Each brush head of a cleaning robot hangs from the hull on two hinges. Design the head's half of one. Datum: the hull's end wall (y 0), the glass (z 0) and the lug's own mid-plane (x 0), in mm.

A 10 mm pin lies at y 42, z 85. The hull's bracket is a 5 mm plate between 4.5 and 9.5 beside the mid-plane, on the right or the left depending on the hinge. Its nose ends at y 60. An M6 screw in the lug bears on that nose at z 54 and sets the head's height. An 8.5 mm screw head on the bracket, at y 26.6, z 65.1, must stop the head when it is lifted 15°.

The head's beam has its rear face at y 88, from z 50 to 90, with M5 slots at z 60 and 80. Its weight puts about 5 N·m on each lug, and lifting the robot by one handle at each end puts about 350 N on the pin. 800 a year.

Foot and web make a T, so the lug is sawn 50 long from a 6063-T6 T profile. The web is then milled and its pin hole reamed to 10.2.

The web is 8 thick and stands 0.5 clear of the bracket. Below z 74 it is cut away, which makes room for the lift-stop screw. The underside of its tail meets that screw's head at 15°. The 22 mm of web left carries 350 N at 31 mm from the foot: 10.9 N·m on 645 mm³, or 17 MPa.

The foot is 56 × 15, with four M5 holes 42 apart across the two slots. Its thickness gives the height screw a long thread, which takes about 5 N·m / 31 mm = 160 N. That thread is repeated 7 mm to each side of the mid-plane, so one piece fits right and left hinges.

The model, in OpenSCAD:

```openscad
// Head lug. Cut from a T profile. It has a stop thread on each side of the web, so that one piece serves left and right.

$fn = 96;
eps = 0.01;

CLEAR_5 = 5.5;
PIVOT_Y = 42;
PIVOT_Z = 85;
PIN_HOLE = 10.2;
BRACKET_T = 5;
BRACKET_X = 134;
WEB_T = 8;
WEB_LOW = 74;
WEB_TAIL = 16;
FOOT_W = 56;
FOOT_T = 15;
FOOT_LOW = 46;
FOOT_HIGH = 96;
FOOT_PITCH = 42;
WEB_NOSE_R = 14;
WEB_HEEL_R = 4;
WEB_FILLET = 6.5;
WEB_X = BRACKET_X + 0.5 + WEB_T / 2;
STOP_X = BRACKET_X - BRACKET_T / 2;
STOP_Z = 54;
BEAM_Y = 98;
BEAM_Z = 70;
BEAM_W = 20;
BEAM_BACK = BEAM_Y - BEAM_W / 2;
SLOT_Z = [BEAM_Z - 10, BEAM_Z + 10];
SIDES = [-1, 1];

LUG_HOLES = [for (s = SIDES, z = SLOT_Z) [s * FOOT_PITCH / 2, z]];
FOOT_Y = BEAM_BACK - FOOT_T;
STOP_OFFSET = WEB_X - STOP_X;

// The web seen from the side, (y, z), with its root inside the foot.
module web_side() {
    hull() {
        // Only the upper half of the nose circle: the whole one reaches below the web.
        translate([WEB_TAIL + WEB_NOSE_R, FOOT_HIGH - WEB_NOSE_R])
            intersection() {
                circle(WEB_NOSE_R);
                translate([-WEB_NOSE_R - 1, 0])
                    square([2 * WEB_NOSE_R + 2, WEB_NOSE_R + 1]);
            }
        translate([WEB_TAIL + WEB_HEEL_R, WEB_LOW + WEB_HEEL_R])
            circle(WEB_HEEL_R);
        translate([FOOT_Y, WEB_LOW])
            square([FOOT_T / 2, FOOT_HIGH - WEB_LOW]);
    }
    translate([FOOT_Y - WEB_FILLET, WEB_LOW - WEB_FILLET])
        difference() {
            square([WEB_FILLET + FOOT_T / 2, WEB_FILLET + 1]);
            circle(WEB_FILLET);
        }
}

// Plain holes through the foot at the points (x, z).
module foot_holes(diameter, points) {
    for (p = points)
        translate([p[0], FOOT_Y - eps, p[1]])
            rotate([-90, 0, 0])
                cylinder(d = diameter, h = FOOT_T + 2 * eps);
}

module lug() {
    difference() {
        union() {
            translate([-FOOT_W / 2, FOOT_Y, FOOT_LOW])
                cube([FOOT_W, FOOT_T, FOOT_HIGH - FOOT_LOW]);
            rotate([90, 0, 90])
                linear_extrude(WEB_T, center = true)
                    web_side();
        }
        translate([0, PIVOT_Y, PIVOT_Z])
            rotate([0, 90, 0])
                cylinder(d = PIN_HOLE, h = WEB_T + 2 * eps, center = true);
        foot_holes(CLEAR_5, LUG_HOLES);
        foot_holes(6, [for (s = SIDES) [s * STOP_OFFSET, STOP_Z]]);
    }
}

lug();
```
